- Turns a camera robot's arm about the pan axis. Datum: pan axis at the base's mounting face; x forward, y left, z up.
- Pan reducer at z 185: 200 mm spigot, twelve M10 on 228. A fixed harness tube on the axis passes through a 60 × 80 × 8 seal at z 245, above the geared input.
- Pan motor at z 290, 112 mm out at 135°: 110 mm spigot, four M8 on 145.
- Shoulder axis along y, at x 150, z 440. Reducer at y 5: 200 mm spigot, sixteen M10 on 220. Motor in line with it at y 80, like the pan motor's.
- But for its stop lug, the arm swings beyond y −23, from 105° back to 155° forward. Its buffers land at (43, 8, 317) and (198, 8, 289) with 110 kN.
- The pan stop's nose, 223 mm out, rises to z 234 and pushes with up to 35 kN.
- Shoulder peak 4,000 N·m. Indoors; 100 a year.

Two drives at right angles, stops and a hollow middle make this a casting. I choose ductile iron, sand-cast on two cores: it takes the stop blows, and weight this low does no harm.

A 410 mm disc covers the pan reducer. A hollow column rises from it to a 270 mm drum round the shoulder reducer, and the disc's right front is cut back where the arm swings down.

The shoulder's 200 and 110 mm pilots are both bored from the arm's side in one clamping, so motor and reducer share one axis.

The pan tab is 36 mm wide and grows out of the disc's edge. At 35 kN, about 23 mm out from its root, it sees roughly 110 MPa. A cast anvil meets the rear buffer, and the column's front meets the other. Chills under tab and anvil keep these thick places sound. Two M12 threads take eyebolts for lifting.

The part in FreeCAD (millimetres):

```python
"""Turret."""

import math
import FreeCAD as App
import Part
from FreeCAD import Vector


def polar(r, angle, u=0, v=0):
    return u + r * math.cos(math.radians(angle)), v + r * math.sin(math.radians(angle))


def bolt_circle(pcd, count, u=0, v=0, start=None):
    return [polar(pcd / 2, (180 / count if start is None else start) + 360 * k / count, u, v) for k in range(count)]


def both(size):
    return -size, size


def sign(way):
    return -1 if way[0] == "-" else 1


def disc(d, u=0, v=0):
    return [(u, v, d / 2)]


def oblong(u0, u1, v0, v1, r):
    return [(u0 + r, v0 + r, r), (u1 - r, v0 + r, r), (u1 - r, v1 - r, r), (u0 + r, v1 - r, r)]


def square(side, r):
    return oblong(*both(side / 2), *both(side / 2), r)


def grown(outline, by):
    return [(u, v, r + by) for u, v, r in outline]


SHOULDER_X, SHOULDER_Z = SHOULDER = (150, 440)
EASE = 0.1
LEAD_IN = 0.5
STOCK = 3
PITCH = {5: 0.8, 6: 1, 8: 1.25, 10: 1.5, 12: 1.75}
GROOVE_DEPTH, GROOVE_WIDTH = 1.6, 2.7  # O-rings under motors and reducers, squeezed a fifth
MARK_W = 6
EYEBOLT = (12, 21)  # thread and depth for DIN 580 eyebolts of 340 kg, which come out before the arm runs
SERVO_PILOT, SERVO_PCD = 110, 145
SWIVEL_BODY, SWIVEL_BACK, SWIVEL_LENGTH, SWIVEL_CASE = 200, 50, 72, (228, 12)  # case screws: pitch circle and count
SHOULDER_BODY, SHOULDER_BACK, SHOULDER_LENGTH, SHOULDER_CASE = 200, 59, 104, (220, 16)
SEAL_OUTSIDE, SEAL_WIDTH = 80, 8
LARGE_CLAMP_PITCH, MEDIUM_CLAMP_PITCH = 42, 28
SWIVEL_Z = 135
SWIVEL_ZERO = (-180, -45)
GEAR_MODULE, PINION_TEETH, WHEEL_TEETH = 2, 24, 88
SWIVEL_GEAR_Z, GEAR_ROOM_Z, SWIVEL_MOTOR_Z, SWIVEL_MOTOR_ANGLE = 226, 245, 290, 135
SWIVEL_MOTOR = polar(GEAR_MODULE * (PINION_TEETH + WHEEL_TEETH) / 2, SWIVEL_MOTOR_ANGLE)
TURRET_SEAT_Z, DISC_R, DISC_Z, DISC_TOP, CLAMP_LAND_Z = SWIVEL_Z + SWIVEL_BACK, 205, 212, 260, 252
TURRET_DISC = [(0, TURRET_SEAT_Z - STOCK), (125, TURRET_SEAT_Z - STOCK), (126, DISC_Z + 2, 3), (DISC_R, DISC_Z, 3), (DISC_R, 225, 3), (DISC_R - 8, 228, 2),
               (DISC_R - 8, 253, 6), (50, DISC_TOP + 2), (0, DISC_TOP + 5)]
DRUM_R = 135
TURRET_DRUM = [(0, -23), (DRUM_R, -23), (132, 68, 12), (91, 74, 4), (89, 83), (0, 83)]
DRUM_RIB, DRUM_RIB_Y = [(SHOULDER_X, SHOULDER_Z + r, 7) for r in (86, 122)], 79
TURRET_ROWS = [(240, 42, 184, -16, 116, 4, 6, 0), (300, 54, 200, -16, 98, 4, 6, 0), (360, 50, 228, -15, 66, 4, 6, 0), (420, 50, 245, -14, 50, 4, 6, 0)]
ARM_RELIEF = [(76, 290, 10), (196, 185, 10), (260, 185, 10), (260, 290, 10)]  # lets the lower arm swing down past the disc
TAB_X, TAB_W, TURRET_WINDOW = 232, 36, oblong(136, 166, 6, 64, 10)
TURRET_ANVIL = [(57, 349, 3), (35, 289, 3), (60, 270, 3)]  # the arm's rear buffer lands on it, the front one on the column
TURRET_EYES = [(SHOULDER_Z + DRUM_R - 3, (SHOULDER_X, 28)), (CLAMP_LAND_Z, (-150, -32))]  # level and place; the weight of base and turret lies between them
TURRET_BOSS, TURRET_BOSS_Y = (86, 305), 100  # its screw takes a clip for the camera's cables
TURRET_ROOM = [(232, oblong(62, 168, 2, 98, 22)), (345, oblong(68, 205, 2, 54, 22))]
DRUM_Y, SHOULDER_Y, SHOULDER_MOTOR_Y = -20, -54, 80
SHOULDER_SEAT_Y = SHOULDER_Y + SHOULDER_BACK
HARNESS_Y = -158
SWIVEL_PORT_Z, SWIVEL_PORTS = 256, [(-36, -62), (36, -66)]  # grease inlet and vent; the outlet is in the base
TURRET_CLAMP, RISER_CLAMP, MOTOR_CLAMP = (-45, HARNESS_Y, 0), (-75, -75, 225), (20, 130, 90)  # place and heading
NIPPLE_Y, TURRET_NIPPLES = SHOULDER_MOTOR_Y, [polar(78, angle, *SHOULDER) for angle in (45, 135)]


def clamp_spots(pitch, u, v, heading):
    return [polar(pitch / 2, heading + side, u, v) for side in both(90)]


def point(way, level, u=0, v=0):
    return Vector(*{"X": (level, u, v), "Y": (u, level, v), "Z": (u, v, level)}[way[-1]])


def tangents(outline):
    """For each side of an outline: where it leaves one corner, where it meets the next, and the angle of its normal."""
    sides = []
    for (u0, v0, r0), (u1, v1, r1) in zip(outline, outline[1:] + outline[:1]):
        normal = math.degrees(math.atan2(v1 - v0, u1 - u0) - math.acos((r0 - r1) / math.hypot(u1 - u0, v1 - v0)))
        sides.append((polar(r0, normal, u0, v0), polar(r1, normal, u1, v1), normal))
    return sides


def outline_wire(axis, level, outline):
    if len(outline) == 1:
        u, v, r = outline[0]
        return Part.Wire([Part.Circle(point(axis, level, u, v), point(axis, 1), r).toShape()])
    sides, edges = tangents(outline), []
    for (u, v, r), before, after in zip(outline, sides[-1:] + sides, sides):
        start, end = point(axis, level, *after[0]), point(axis, level, *after[1])
        if r:
            middle = polar(r, before[2] + (after[2] - before[2]) % 360 / 2, u, v)
            edges.append(Part.Arc(point(axis, level, *before[1]), point(axis, level, *middle), start).toShape())
        edges.append(Part.LineSegment(start, end).toShape())
    return Part.Wire(edges)


def prism(axis, start, end, outline):
    return Part.Face(outline_wire(axis, min(start, end), outline)).extrude(point(axis, abs(end - start)))


def tapered(axis, levels):
    """A drafted body through outlines at several levels."""
    return Part.makeLoft([outline_wire(axis, level, outline) for level, outline in levels], True, True)


def revolved(profile, axis="Z", centre=(0, 0)):
    """A round body from a profile of radius and level; a third number rounds that corner."""
    base, radial, along = point(axis, 0, *centre), point(axis, 0, 0.6, -0.8), point(axis, 1)
    corners = [base + radial * corner[0] + along * corner[1] for corner in profile]
    bends = []
    for k, corner in enumerate(corners):
        start = middle = end = corner
        rounding = profile[k][2] if len(profile[k]) > 2 else 0
        if rounding:
            before = (corners[k - 1] - corner).normalize()
            after = (corners[(k + 1) % len(corners)] - corner).normalize()
            half = before.getAngle(after) / 2
            start = corner + before * (rounding / math.tan(half))
            end = corner + after * (rounding / math.tan(half))
            middle = corner + (before + after).normalize() * (rounding / math.sin(half) - rounding)
        bends.append((rounding, start, middle, end))
    edges = []
    for (rounding, start, middle, end), following in zip(bends, bends[1:] + bends[:1]):
        if rounding:
            edges.append(Part.Arc(start, middle, end).toShape())
        edges.append(Part.LineSegment(end, following[1]).toShape())
    return Part.Face(Part.Wire(edges)).revolve(base, along, 360)


def seat(way, floor, top, outline):
    """An H7 bore with a lead-in."""
    (u, v, r), mouth = outline[0], top - sign(way) * LEAD_IN
    return revolved([(0, floor), (r, floor), (r, mouth), (r + LEAD_IN, top), (0, top)], way[-1], (u, v))


def groove(way, level, bore, u=0, v=0):
    """The recess for an O-ring of this bore in a face."""
    return prism(way, level - sign(way) * GROOVE_DEPTH, level, disc(bore + 2 * GROOVE_WIDTH, u, v))


def zero_mark(way, level, r, angle, u=0, v=0, depth=4):
    """A keyway in a rim of radius r. At the zero of an axis, a gauge blade drops into the two that face each other"""
    return prism(way, level - sign(way) * depth, level, [(*polar(r + out, angle, u, v), MARK_W / 2) for out in both(2)])


def drilled(way, top, spots, d, depth):
    down = point(way, -sign(way))
    return Part.makeCompound([Part.makeCylinder(d / 2, depth, point(way, top, *spot), down) for spot in spots])


def tapped(way, top, spots, d, depth):
    """Blind threads, with the tap drill two pitches deeper."""
    down, holes = point(way, -sign(way)), []
    for spot in spots:
        mouth = point(way, top, *spot)
        thread = Part.makeCylinder(d / 2, depth, mouth, down)
        holes.append(thread.fuse(Part.makeCylinder((d - PITCH[d]) / 2, 2 * PITCH[d], mouth + down * depth, down)))
    return Part.makeCompound(holes)


def spline(points, first, last):
    """A cubic spline through points at even parameters, with the given end derivatives."""
    start, end = points[0] + first * (1 / 3), points[-1] - last * (1 / 3)
    poles = [p * 12 for p in points[1:-1]]
    poles[0] = poles[0] - start * 3
    poles[-1] = poles[-1] - end * 3
    pivots = [7.0] + [8.0] * (len(poles) - 2) + [7.0]
    for k in range(1, len(poles)):
        ratio = 2 / pivots[k - 1]
        pivots[k] -= 2 * ratio
        poles[k] = poles[k] - poles[k - 1] * ratio
    poles[-1] = poles[-1] * (1 / pivots[-1])
    for k in range(len(poles) - 2, -1, -1):
        poles[k] = (poles[k] - poles[k + 1] * 2) * (1 / pivots[k])
    curve = Part.BSplineCurve()
    curve.buildFromPolesMultsKnots([points[0], start, *poles, end, points[-1]], [4] + [1] * (len(points) - 2) + [4],
                                   [float(k) for k in range(len(points))], False, 3)
    return curve.toShape()


def section(z, x0, x1, y0, y1, above, below, mid, slope):
    """The outline of a sculpted column at z. Fullness 2 is an ellipse and 6 nearly square; both halves lean in from the parting at mid."""
    x, half, edges = (x0 + x1) / 2, (x1 - x0) / 2, []
    for high, power in ((y1 - mid, above), (y0 - mid, below)):
        lean = slope * abs(high)
        turns = [k * math.pi / 400 for k in range(401)]
        rise = [abs(math.sin(t)) ** (2 / power) if 0 < k < 400 else 0 for k, t in enumerate(turns)]
        fine = [Vector(x + (half - lean * r) * math.copysign(abs(math.cos(t)) ** (2 / power), math.cos(t)), mid + high * r, z) for t, r in zip(turns, rise)]
        run = [0]
        for a, b in zip(fine, fine[1:]):
            run.append(run[-1] + (b - a).Length)
        points = [fine[0]]
        for k in range(1, 12):
            s = run[-1] * k / 12
            i = sum(r <= s for r in run) - 1
            points.append(fine[i] + (fine[i + 1] - fine[i]) * ((s - run[i]) / (run[i + 1] - run[i])))
        points.append(fine[-1])
        ways = [Vector(-lean, way * high, 0).normalize() * (run[-1] / 12) for way in (1, -1)]
        edges.append(spline(points, *ways))
    return Part.Wire(edges)


def even(rows, count):
    """Rows at even steps, on curves through the given ones that never overshoot them."""
    steps = [b[0] - a[0] for a, b in zip(rows, rows[1:])]
    rates = [[(v - u) / h for u, v in zip(a, b)] for a, b, h in zip(rows, rows[1:], steps)]
    slopes = [rates[0], *([2 * p * q / (p + q) if p * q > 0 else 0 for p, q in zip(a, b)] for a, b in zip(rates, rates[1:])), rates[-1]]
    for i in range(count):
        s, k = i * sum(steps) / (count - 1), 0
        while k < len(steps) - 1 and s > steps[k]:
            s, k = s - steps[k], k + 1
        t, h = s / steps[k], steps[k]
        yield [(1 + 2 * t) * (1 - t) ** 2 * a + t * (1 - t) ** 2 * h * p + t * t * (3 - 2 * t) * b + t * t * (t - 1) * h * q
               for a, b, p, q in zip(rows[k], rows[k + 1], slopes[k], slopes[k + 1])]


def sculpted(rows, draft=1.5, step=30):
    """A smooth upright body through rows (z, x0, x1, y0, y1, fullness above and below the parting, parting)."""
    count = max(8, round((rows[-1][0] - rows[0][0]) / step))
    sections = [section(*row, math.tan(math.radians(draft))) for row in even(rows, count)]
    return Part.makeLoft(sections, True, False, False, 8)


def blend(piece, body, radius):
    """Adds a body and rounds the corner where it meets the others."""
    joined = piece.fuse(body)
    corner = []
    for edge in joined.Edges:
        if edge.Degenerated:
            continue
        middle = Part.Vertex(edge.valueAt((edge.FirstParameter + edge.LastParameter) / 2))
        if all(shape.distToShape(middle)[0] < 0.01 for shape in (piece, body)):
            corner.append(edge)
    return joined.makeFillet(radius, corner)


def turret_skin():
    u, v = SWIVEL_MOTOR
    boss = [(u - 78, 0, 10), (u + 78, 0, 10), (u, v, 84)]
    tab = oblong(180, TAB_X, DISC_Z + 2, DISC_Z + 38, 4)

    pedestal = tapered("Z", [(222, grown(boss, 3)), (SWIVEL_MOTOR_Z + 10, boss)])
    pedestal = pedestal.cut(prism("X", -200, 50, [(-20, SWIVEL_MOTOR_Z + 6, 0), (0, SWIVEL_MOTOR_Z + 7, 0), (180, SWIVEL_MOTOR_Z + STOCK, 0), (180, 320, 0), (-20, 320, 0)]))  # draft on the stock
    pedestal = pedestal.cut(revolved([(0, 270), (40, 270), (44, 274), (44, 320), (0, 320)]))  # the harness's way out

    skin = revolved(TURRET_DISC)
    skin = blend(skin, sculpted(TURRET_ROWS), 8)
    skin = blend(skin, revolved(TURRET_DRUM, "Y", SHOULDER), 4)
    skin = skin.fuse(tapered("Y", [(50, grown(DRUM_RIB, 2)), (DRUM_RIB_Y - 2, DRUM_RIB), (DRUM_RIB_Y, grown(DRUM_RIB, -2))]))
    skin = skin.fuse(pedestal)
    skin = skin.cut(tapered("Y", [(-220, grown(ARM_RELIEF, 5)), (-18, ARM_RELIEF)]))
    skin = skin.fuse(tapered("Y", [(-TAB_W / 2, grown(tab, -0.5)), (0, tab), (TAB_W / 2, grown(tab, -0.5))]))
    skin = skin.fuse(tapered("Y", [(-15, grown(TURRET_ANVIL, -0.4)), (0, TURRET_ANVIL), (35, grown(TURRET_ANVIL, -0.8))]))
    return skin.fuse(revolved([(0, 75), (13, 75), (11, TURRET_BOSS_Y, 2), (0, TURRET_BOSS_Y)], "Y", TURRET_BOSS))


def turret_room():
    room = tapered("Z", TURRET_ROOM)
    room = room.cut(prism("Y", -30, 120, disc(256, *SHOULDER)))  # the walls of drum and gear room pass through the hollow column
    room = room.cut(prism("Z", 200, DISC_TOP, disc(262)))
    room = room.fuse(prism("Z", DISC_Z - 5, DISC_TOP - 10, TURRET_WINDOW))
    room = room.fuse(prism("Z", SWIVEL_GEAR_Z, SWIVEL_MOTOR_Z + 12, disc(52, *SWIVEL_MOTOR)))
    room = room.fuse(revolved([(0, 175), (92, 175), (91, 242), (35, 242), (34, 258), (43, 261), (43, 275), (0, 275)]))  # flared where the harness leaves
    return room.fuse(revolved([(0, -25), (119, -25), (118, 2), (97, 2), (96, 49), (52, 49), (51, 85), (0, 85)], "Y", SHOULDER))


TURRET_CUTS = [
    # reducer face
    prism("-Z", TURRET_SEAT_Z, TURRET_SEAT_Z - STOCK - 1, square(260, 5)),
    # gear room
    prism("-Z", GEAR_ROOM_Z, TURRET_SEAT_Z, disc(190)),
    # seal seat
    seat("-Z", GEAR_ROOM_Z + SEAL_WIDTH, GEAR_ROOM_Z, disc(SEAL_OUTSIDE)),
    # reducer pilot
    seat("-Z", SWIVEL_Z + SWIVEL_LENGTH + 2, TURRET_SEAT_Z, disc(SWIVEL_BODY + EASE)),
    groove("-Z", TURRET_SEAT_Z, SWIVEL_BODY),
    # reducer screws
    tapped("-Z", TURRET_SEAT_Z, bolt_circle(*SWIVEL_CASE), 10, 23),
    # motor land
    prism("+Z", SWIVEL_MOTOR_Z, SWIVEL_MOTOR_Z + 12, [(-160, -5, 20), (-70, -5, 20), (-12, 79, 18), (-14, 160, 20), (-160, 160, 20)]),
    # motor corner
    drilled("+Z", SWIVEL_MOTOR_Z + 8, [polar(76, 0, *SWIVEL_MOTOR)], 25, 8),
    # motor pilot
    seat("+Z", SWIVEL_MOTOR_Z - 8, SWIVEL_MOTOR_Z, disc(SERVO_PILOT, *SWIVEL_MOTOR)),
    groove("+Z", SWIVEL_MOTOR_Z, SERVO_PILOT, *SWIVEL_MOTOR),
    # pinion well
    prism("+Z", SWIVEL_GEAR_Z - 3, SWIVEL_MOTOR_Z - 8, disc(60, *SWIVEL_MOTOR)),
    # motor screws
    tapped("+Z", SWIVEL_MOTOR_Z, bolt_circle(SERVO_PCD, 4, *SWIVEL_MOTOR, 0), 8, 19),
    # clamp lands
    *[prism("+Z", CLAMP_LAND_Z, top, disc(d, u, v)) for (u, v, _), d, top in (
        (TURRET_CLAMP, 70, DISC_TOP), (RISER_CLAMP, 46, DISC_TOP + 4), (MOTOR_CLAMP, 46, SWIVEL_MOTOR_Z))],
    # clamp screws
    tapped("+Z", CLAMP_LAND_Z, clamp_spots(LARGE_CLAMP_PITCH, *TURRET_CLAMP), 6, 15),
    tapped("+Z", CLAMP_LAND_Z, clamp_spots(MEDIUM_CLAMP_PITCH, *RISER_CLAMP) + clamp_spots(MEDIUM_CLAMP_PITCH, *MOTOR_CLAMP), 5, 11),
    # grease port lands
    drilled("+Z", DISC_TOP + 4, SWIVEL_PORTS, 12, DISC_TOP + 4 - SWIVEL_PORT_Z),
    # grease ports
    drilled("+Z", SWIVEL_PORT_Z, SWIVEL_PORTS, 6, SWIVEL_PORT_Z - GEAR_ROOM_Z),
    # zero pin land
    drilled("+Z", DISC_TOP, [SWIVEL_ZERO], 12, DISC_TOP - CLAMP_LAND_Z),
    # zero pin
    drilled("+Z", CLAMP_LAND_Z, [SWIVEL_ZERO], 8, CLAMP_LAND_Z - DISC_Z),
    # eyebolt lands and eyebolts
    *[cut for z, spot in TURRET_EYES for cut in (prism("+Z", z, z + 6, disc(32, *spot)), tapped("+Z", z, [spot], *EYEBOLT))],
    # drum rim
    prism("-Y", DRUM_Y, DRUM_Y - STOCK - 1, disc(278, *SHOULDER)),
    # shoulder reducer face
    prism("-Y", SHOULDER_SEAT_Y, DRUM_Y, disc(244, *SHOULDER)),
    # shoulder reducer pilot
    seat("-Y", SHOULDER_Y + SHOULDER_LENGTH + 2, SHOULDER_SEAT_Y, disc(SHOULDER_BODY, *SHOULDER)),
    # shoulder motor pilot, in line with the reducer's pilot
    seat("-Y", SHOULDER_MOTOR_Y, SHOULDER_Y + SHOULDER_LENGTH + 2, disc(SERVO_PILOT, *SHOULDER)),
    groove("-Y", SHOULDER_SEAT_Y, SHOULDER_BODY, *SHOULDER),
    # shoulder reducer screws
    tapped("-Y", SHOULDER_SEAT_Y, bolt_circle(*SHOULDER_CASE, *SHOULDER), 10, 23),
    zero_mark("-Y", DRUM_Y, DRUM_R, 0, *SHOULDER),
    # shoulder motor land
    prism("+Y", SHOULDER_MOTOR_Y, SHOULDER_MOTOR_Y + 5, disc(184, *SHOULDER)),
    groove("+Y", SHOULDER_MOTOR_Y, SERVO_PILOT, *SHOULDER),
    # shoulder motor screws
    tapped("+Y", SHOULDER_MOTOR_Y, bolt_circle(SERVO_PCD, 4, *SHOULDER, 0), 8, 19),
    # grease ways
    drilled("+Y", NIPPLE_Y, TURRET_NIPPLES, 5, 30),
    # grease ports
    drilled("+Y", NIPPLE_Y, TURRET_NIPPLES, 6, 8),
]
TURRET_HOLES = [tapped("+Y", TURRET_BOSS_Y, [TURRET_BOSS], 8, 14)]  # side screw

skin = turret_skin()
room = turret_room()
cuts = TURRET_CUTS + TURRET_HOLES

piece = skin.cut(room)
for cut in cuts:
    piece = piece.cut(cut)

result = piece.removeSplitter()
Part.show(result)
```
